In a car's wiper linkage, this rod joins a turning crank to the lever of the left wiper.

1. Ball centres are 203.5 mm apart. Both balls are 13 mm.
2. A plastic socket is moulded into each end. It needs a round 16.4 mm hole centred on the ball, in flat metal at least 20 mm across.
3. Over one turn, the crank's stud leans between 4.3° and 7.1° from square to the line of centres, always the same way. The lever's stud stays within 2° of square. The joints accept about 3°.
4. The rod pushes and pulls with up to 950 N when a blade is blocked.
5. It works in spray and salt, from −20 to 80 °C.
6. 200,000 are needed a year.

Push decides the shape. A flat strip 23 mm wide and 1.5 mm thick has a second moment of 6.5 mm⁴ and would buckle at π² × 210,000 × 6.5 / 203.5², about 325 N. So the rod is a channel, pressed from 1.5 mm galvanised strip, which needs no later coating.

Over the middle the web narrows to about 7 mm and the flanges rise to nearly 10 mm overall. That gives roughly 300 mm⁴, far above what 950 N needs. The flanks slope 12° so that the part leaves the die.

Toward each ball the flanges run out into a flat eye, 23 mm wide, with the 16.4 mm socket hole. The metal beside the hole is 6.6 × 1.5 mm, so 950 N gives 96 MPa.

The crank's eye is bent 5.5°, near the middle of its stud's range, which leaves the joint about 1.5° either way. The lever's eye stays straight.

The part in FreeCAD (millimetres):

```python
"""Left rod."""

from math import cos, pi, radians, sin, tan

import FreeCAD as App
import Part
from FreeCAD import Vector

TUBE_Y = 55
LEAN = 6  # of both spindles from the output shaft
LEFT_PIVOT = (-204, TUBE_Y, -31)
LEVER_Z = -31  # the levers' near face
ARM_T, ARM_W = 4, 23
CRANK_T, CRANK_W = 6, 28
CRANK = (47, 15, 9, 35, CRANK_T, CRANK_W, 8)
LEFT_LEVER = (71, 19, 10, 25, ARM_T, ARM_W, 4)
CRANK_ANGLE, LEFT_ANGLE = 195, 233.5
CRANK_Z = -24.5
BALL_D = 13
BALL_H = 9
TOP_BALL_H = 24
SOCKET_WALL = 1.7
ROD_T, ROD_EYE, ROD_FLANK, EYE_FLAT = 1.5, 23, 12, 12
LEFT_SET = (5.5, 0)
LEFT_CHANNEL = [(EYE_FLAT, 15, 1.5), (23, 8, 4.5), (62, 8, 4.5), (74, 3.6, 9)]
WORM_M = 1
WORM_D = 12
WHEEL_TEETH = 21
OUTPUT_Y = WORM_D / 2 - WORM_M + WORM_M * WHEEL_TEETH / 2


def eye_d(ball_d):
    return ball_d + 2 * SOCKET_WALL


LEFT = App.Placement(Vector(*LEFT_PIVOT), App.Rotation(Vector(0, 1, 0), LEAN))
OUTPUT = App.Placement(Vector(0, OUTPUT_Y, 0), App.Rotation(Vector(0, 0, 1), CRANK_ANGLE))
CRANK_AT = OUTPUT * App.Placement(Vector(0, 0, CRANK_Z - CRANK_T), App.Rotation(Vector(1, 0, 0), 180))
LEFT_AT = LEFT * App.Placement(Vector(0, 0, LEVER_Z), App.Rotation(Vector(0, 0, 1), LEFT_ANGLE))
CRANK_STUD = CRANK_AT * App.Placement(Vector(CRANK[0], 0, CRANK[2]), App.Rotation())
LEFT_STUD = LEFT_AT * App.Placement(Vector(LEFT_LEVER[0], 0, LEFT_LEVER[2]), App.Rotation())
LEFT_ENDS = [
    CRANK_STUD.multVec(Vector(0, 0, TOP_BALL_H)),
    LEFT_STUD.multVec(Vector(0, 0, BALL_H)),
]
LEFT_ROD = (LEFT_ENDS[1] - LEFT_ENDS[0]).Length


def channel_rows(length, channel, sets):
    """Along the whole rod: place, half width of the web, its level, and the level of the flanges' edges."""
    near, far = (tan(radians(angle)) for angle in sets)
    rows = [(-20, *channel[0][1:]), *channel]
    rows += [(length - x, web, high) for x, web, high in reversed(rows)]
    between = lambda x: EYE_FLAT * ((near + far) * (x - EYE_FLAT) / (length - 2 * EYE_FLAT) - near)
    level = lambda x: -x * near if x < 0 else (length - x) * far if x > length else between(x)
    return [(x, web, level(x), level(x) + high) for x, web, high in rows]


def trough(length, channel, sets, depth):
    """The room that a rod's channel encloses, that deep under its outer face."""
    flank, radius = radians(ROD_FLANK), 2 * ROD_T - depth
    bend = pi / 4 - flank / 2  # half the turn from flank to web
    setback = radius * tan(bend)  # from a corner to the ends of its rounding
    out, up = setback * sin(flank), setback * cos(flank)
    sections = []
    for x, web, level, _ in channel_rows(length, channel, sets):
        half, floor = web - depth * tan(bend), level + depth - ROD_T / 2
        brim = half + (12 - floor) * tan(flank)
        mid_y = half - setback + radius * sin(bend)
        mid_z = floor + radius * (1 - cos(bend))
        p1 = Vector(x, -brim, 12)
        p2 = Vector(x, -half - out, floor + up)
        p3 = Vector(x, -half + setback, floor)
        p4 = Vector(x, half - setback, floor)
        p5 = Vector(x, half + out, floor + up)
        p6 = Vector(x, brim, 12)
        curves = [
            Part.LineSegment(p1, p2),
            Part.Arc(p2, Vector(x, -mid_y, mid_z), p3),
            Part.LineSegment(p3, p4),
            Part.Arc(p4, Vector(x, mid_y, mid_z), p5),
            Part.LineSegment(p5, p6),
            Part.LineSegment(p6, p1),
        ]
        sections.append(Part.Wire([curve.toShape() for curve in curves]))
    return Part.makeLoft(sections, True, True)


length = LEFT_ROD
channel = LEFT_CHANNEL
sets = LEFT_SET
corner = 10.5

points = [(length + 20, -6), (-20, -6), *[(x, edge) for x, _, _, edge in channel_rows(length, channel, sets)]]
points.append(points[0])
side = Part.Face(Part.makePolygon([Vector(x, -20, z) for x, z in points])).extrude(Vector(0, 40, 0))

outline = Part.makeBox(length + ROD_EYE, ROD_EYE, 40, Vector(-ROD_EYE / 2, -ROD_EYE / 2, -20))
uprights = [e for e in outline.Edges if abs(e.Vertexes[0].Z - e.Vertexes[1].Z) > 1]
outline = outline.makeFillet(corner, uprights)

link = (
    trough(length, channel, sets, 0)
    .cut(trough(length, channel, sets, ROD_T))
    .common(side)
    .common(outline)
)
for x, angle in zip((0, length), sets):
    eye = Part.makeCylinder(eye_d(BALL_D) / 2, 4 * ROD_T, Vector(0, 0, -2 * ROD_T))
    eye.rotate(Vector(0, 0, 0), Vector(0, 1, 0), angle)
    eye.translate(Vector(x, 0, 0))
    link = link.cut(eye)

result = link.removeSplitter()
Part.show(result)
```
